Four M6 bolts hold the live laminated busbar of a 10.85 kg capacitor bank to metal posts. Design the insulator for these points. It is used in pairs, one from each face, and 16,000 a year are needed.

Take the busbar's mid-plane and the bolt's axis as datum. Over the copper the busbar is 6.0 mm thick. The copper has a 30 mm hole; inside it only film remains, pinched flat, with an 18 mm hole. Bolt head and post each bear on a circle of 12 mm or more.

The bolt pulls 3 kN. None of that may squeeze the films, yet the busbar must not lift or drop. Epoxy may be used. The nearest capacitor starts 18.7 mm from the axis and 9.25 mm above the mid-plane. The bolt is earthed and the copper is at up to 650 V.

The bolt force must bypass the films, so the two rings meet at the mid-plane and carry it between them. Each has a spigot 3.0 mm long, half the busbar's thickness, and a flange that just reaches the film over the copper. Copper and film vary in thickness by a tenth or two, and a thick busbar would hold the spigots apart and take the bolt's force itself. So epoxy also goes on the spigots' ends and under the flanges, where it fills whichever gap is left, and it must cure before the bolt is tightened.

The flange is 36 mm across, so it overlaps the copper by 3 mm all round and holds the busbar both ways. It is 3 mm thick, which puts its top 6 mm from the mid-plane, below the capacitor. The spigot is 17.4 mm, with 0.3 mm of play in the film hole for epoxy. The bore is 7 mm, the coarse clearance for M6.

BMC insulates and does not creep under a bolt as a thermoplastic would. The highest pressure is under a 12 mm bearing circle: 3,000 / 75 = 40 MPa.

It is compression-moulded, parted under the flange, with 1° of draft on spigot and flange. From bolt to copper there remain about 11 mm.

The model, in build123d:

```python
"""Fixing ring. Two meet at z = 0 and take their bolt's clamp force; their flanges hold the plates between them."""

from build123d import *

COPPER_T = 2.5
FILM_T = 0.25
INNER_T = 2 * FILM_T  # the inner film bears the whole bus and is laid in two plies, so that no one flaw shorts it
PINCH_FILM_D = 18
FLANGE_D, FLANGE_T, DRAFT = 36, 3, 1
CLEAR_D = 7
PLAY = 0.3
SPIGOT_L = INNER_T / 2 + COPPER_T + FILM_T

with BuildPart() as part:
    with BuildSketch(Plane.XY.offset(SPIGOT_L)):
        Circle(PINCH_FILM_D / 2 - PLAY)
    extrude(amount=-SPIGOT_L, taper=DRAFT)
    with BuildSketch(Plane.XY.offset(SPIGOT_L)):
        Circle(FLANGE_D / 2)
    extrude(amount=FLANGE_T, taper=DRAFT)
    Hole(CLEAR_D / 2)

result = part.part
```
